One moving part does all the pumping: a flexible impeller whose blades fold under a cam and spring back, which draws liquid in. Wiring decides which way it turns, at 1,740 rpm.

It works in a bore of 63.5 mm between two flat steel faces 46 mm apart. At the top, a cam lowers the wall to 25.75 mm from the axis over 40°, with a port on each side. No path may open from port to port at any angle. Tips and ends must seal well enough to draw air from an empty pipe.

A knurled stainless insert, 22 mm in diameter and 43 mm long, drives it and slides freely on the shaft. Torque peaks at 15 N m when a dry pump is reversed. Outlet pressure is 2 bar in normal use.

Liquids: coolant and cleaners at 10 to 70 °C, brine to 30 °C. We need 2,000 a year.

Neoprene of 70 Shore A suits these liquids and springs back after each fold. It is transfer moulded on the primed insert. At 15 N m the bond carries 1,364 N over 2,970 mm², or 0.46 MPa.

Twelve blades stand 30° apart, so at least one is always on the 40° land. Eight, at 45°, would at times leave the land without a blade. The blades are straight, to work both ways and to leave the mould along the axis.

Each blade thins from 4.5 mm at the root to 2 mm, so it bends along its length, and 1.5 mm root radii spread the strain. A 4 mm bead forms the tip. The beads measure 65.5 mm across, 1 mm beyond the bore on each side. The 39 mm hub leaves 6.25 mm under the cam, enough for a folded blade and its bead.

At 46.4 mm long, the rubber is squeezed 0.2 mm at each end. The insert stops 1.5 mm short of both steel faces, so metal never rubs.

The part in FreeCAD (millimetres):

```python
"""Impeller. As moulded, with straight blades; bore and cam bend them back."""

import math

import FreeCAD as App
import Part
from FreeCAD import Vector

IN = 25.4
PORT_AT = 5.25 * IN
FOOT_HOLE_AT = PORT_AT - 8.75 * IN
FRONT_AT = FOOT_HOLE_AT + 10 * IN
M6_HEAD = 4
COVER_T = 3.75  # 4 mm plate, ground on the inside
COVER_AT = FRONT_AT - M6_HEAD - COVER_T
BODY_L = 2 * (COVER_AT - PORT_AT)
BODY_AT = COVER_AT - BODY_L
REGISTER_DEPTH = 2
PLATE_AT = BODY_AT + REGISTER_DEPTH
IMPELLER_D, HUB_D, BLADES, END_SQUEEZE = 65.5, 39, 12, 0.2  # 70 Shore A; the tips lift at about 2.7 bar
IMPELLER_L = COVER_AT - PLATE_AT + 2 * END_SQUEEZE
BLADE_ROOT, BLADE_TIP, BEAD_D, ROOT_R = 4.5, 2, 4, 1.5
INSERT_D = 22

Z = Vector(0, 0, 1)

bead = (IMPELLER_D - BEAD_D) / 2
outline = Part.makePolygon([
    Vector(HUB_D / 2 - 1, -BLADE_ROOT / 2, 0),
    Vector(bead, -BLADE_TIP / 2, 0),
    Vector(bead, BLADE_TIP / 2, 0),
    Vector(HUB_D / 2 - 1, BLADE_ROOT / 2, 0),
    Vector(HUB_D / 2 - 1, -BLADE_ROOT / 2, 0),
])
# the bead is turned to put its seam inside the blade
blade = Part.Face(outline).extrude(Z * IMPELLER_L).fuse(
    Part.makeCylinder(BEAD_D / 2, IMPELLER_L, Vector(bead, 0, 0)).rotated(Vector(bead, 0, 0), Z, 180)
)

impeller = Part.makeCylinder(HUB_D / 2, IMPELLER_L)
impeller = impeller.multiFuse(
    [blade.rotated(Vector(0, 0, 0), Z, i * 360 / BLADES) for i in range(BLADES)]
).removeSplitter()

# both ends of each blade flank: at the hub and at the bead
flank_ends = [
    e for e in impeller.Edges
    if e.BoundBox.ZLength > IMPELLER_L / 2
    and math.hypot(e.CenterOfMass.x, e.CenterOfMass.y) < bead
]
impeller = impeller.makeFillet(ROOT_R, flank_ends)

result = impeller.cut(Part.makeCylinder(INSERT_D / 2, IMPELLER_L))
Part.show(result)
```
